Behind a test box, this part holds two valve banks in front and a circuit board at the back. Points are (x, height) in mm, with heights from the floor.

- Each bank weighs 0.37 kg, stands 44 mm out from the front and has two M4 threads: at (5, 91) and (37, 91), and at (-47.5, 71.4) and (-63.5, 43.6).
- Board: four press-in spacers for 4.2 mm holes, at x = -22 and 54, heights 14 and 66.
- Eight valve leads pass from front to back at (-28, 109), through a grommet for a 20 mm hole in 3 mm sheet.
- A 5 mm lamp shows in front at (-62, 102).
- Floor: two M4 screws, 28 mm in front of the upright face, at x = -15 and 47.
- Fitting a hose may push it with 50 N at the top.

Ten a year; no sharp edges.

All the fixings lie in two planes, one upright and one on the floor, so a single bent sheet does the job. I use 5052-H32 aluminium, 3.04 mm thick. It bends well and suits the grommet. It is laser-cut, bent once to 3.2 mm inside radius, drilled, tumbled to break the edges and powder coated. The four spacer holes and the lamp hole are plugged for coating, as 0.08 mm of powder on their walls would leave them 0.16 mm too small.

The foot is 92 mm wide and reaches 45 mm forward, just past the banks' 44 mm. The slanted bank overhangs it to the left, which the floor screws hold. The upright is 125 mm high. A wing on the left carries the slanted bank and the lamp. It starts 22 mm up, clear of the bend.

The worst load is the 50 N push at the top. It bends the foot with about 6.2 N m. At the two floor holes, where the section is 128 mm³, that is 48 MPa, against a yield near 190. The bank and floor holes are 4.5 mm, which gives M4 screws room to line up.

The part in FreeCAD (millimetres):

```python
"""Valve stand."""

import math

import FreeCAD as App
import Part
from FreeCAD import Vector

m4_clear = 4.5
manifold_depth = 44
station_pitch = 16
gallery_z = 11
mount_x = station_pitch
stand_t, stand_bend_r, stand_corner_r = 3.04, 3.2, 5
stand_x, stand_h, stand_foot = (-30, 62), 125, 45
wing = ((-72, 22), (-72, 108), (-40, stand_h))  # corners of the part that carries the slanted bank
bank_at, bank_tilt = ((-46, 52), (21, 80)), (-60, 0)
foot_holes = ((-15, -28), (47, -28))
cable_window_d, cable_window_at = 20, (-28, 109)
lamp_d, lamp_at = 5, (-62, 102)
board_length = 84
board_width = 60
board_inset = 4
board_at = (16, 40)
standoff_d, standoff_h = 4.2, 10
board_holes = [(i * (board_length / 2 - board_inset), j * (board_width / 2 - board_inset)) for i in (-1, 1) for j in (-1, 1)]
mount_places = [Vector(side * mount_x, manifold_depth / 2, gallery_z) for side in (-1, 1)]
bank_places = [
    App.Placement(Vector(x, -manifold_depth / 2, z), App.Rotation(Vector(0, 1, 0), tilt))
    for (x, z), tilt in zip(bank_at, bank_tilt)
]
board_place = App.Placement(
    Vector(board_at[0], standoff_h, board_at[1]),
    App.Rotation(Vector(1, 0, 0), -90) * App.Rotation(Vector(0, 0, 1), 180),
)
stand_screw_at = [(p.x, p.z) for p in (bank.multVec(place) for bank in bank_places for place in mount_places)]
standoff_at = [(p.x, p.z) for p in (board_place.multVec(Vector(x, y, 0)) for x, y in board_holes)]
stand_outer_r = stand_bend_r + stand_t


def upright_plate():
    """The flat of the stand above its bend."""
    low = stand_outer_r
    corners = [(stand_x[0], low), (stand_x[1], low), (stand_x[1], stand_h), *wing[::-1], (stand_x[0], wing[0][1])]
    points = [Vector(x, 0, z) for x, z in corners]
    plate = Part.Face(Part.makePolygon(points + points[:1])).extrude(Vector(0, stand_t, 0))
    edges = [
        e for e in plate.Edges
        if e.BoundBox.YLength > stand_t / 2
        and e.CenterOfMass.z > low + 1
        and abs(e.CenterOfMass.x - stand_x[0]) > 1
    ]
    return plate.makeFillet(stand_corner_r, edges)


def bent_foot():
    """The bend and the foot, drawn in YZ and extruded along x."""
    t, r, outer = stand_t, stand_bend_r, stand_outer_r
    c = math.sqrt(0.5)

    def at(y, z):
        return Vector(stand_x[0], y, z)

    profile = Part.Wire([
        Part.LineSegment(at(0, outer), at(t, outer)).toShape(),
        Part.Arc(at(t, outer), at(-r + outer * c, outer - outer * c), at(-r, 0)).toShape(),
        Part.LineSegment(at(-r, 0), at(-stand_foot, 0)).toShape(),
        Part.LineSegment(at(-stand_foot, 0), at(-stand_foot, t)).toShape(),
        Part.LineSegment(at(-stand_foot, t), at(-r, t)).toShape(),
        Part.Arc(at(-r, t), at(-r + r * c, outer - r * c), at(0, outer)).toShape(),
    ])
    foot = Part.Face(profile).extrude(Vector(stand_x[1] - stand_x[0], 0, 0))
    edges = [
        e for e in foot.Edges
        if e.BoundBox.ZLength > t / 2 and e.CenterOfMass.y < -stand_foot + 0.01
    ]
    return foot.makeFillet(stand_corner_r, edges)


def upright_hole(d, place):
    """A drill through the upright at (x, z)."""
    return Part.makeCylinder(d / 2, stand_t + 2, Vector(place[0], -1, place[1]), Vector(0, 1, 0))


stand = upright_plate().fuse(bent_foot()).removeSplitter()

holes = [upright_hole(m4_clear, place) for place in stand_screw_at]
holes.append(upright_hole(cable_window_d, cable_window_at))
holes += [upright_hole(standoff_d, place) for place in standoff_at]
holes.append(upright_hole(lamp_d, lamp_at))
holes += [Part.makeCylinder(m4_clear / 2, stand_t + 2, Vector(x, y, -1)) for x, y in foot_holes]

result = stand.cut(holes)
Part.show(result)
```
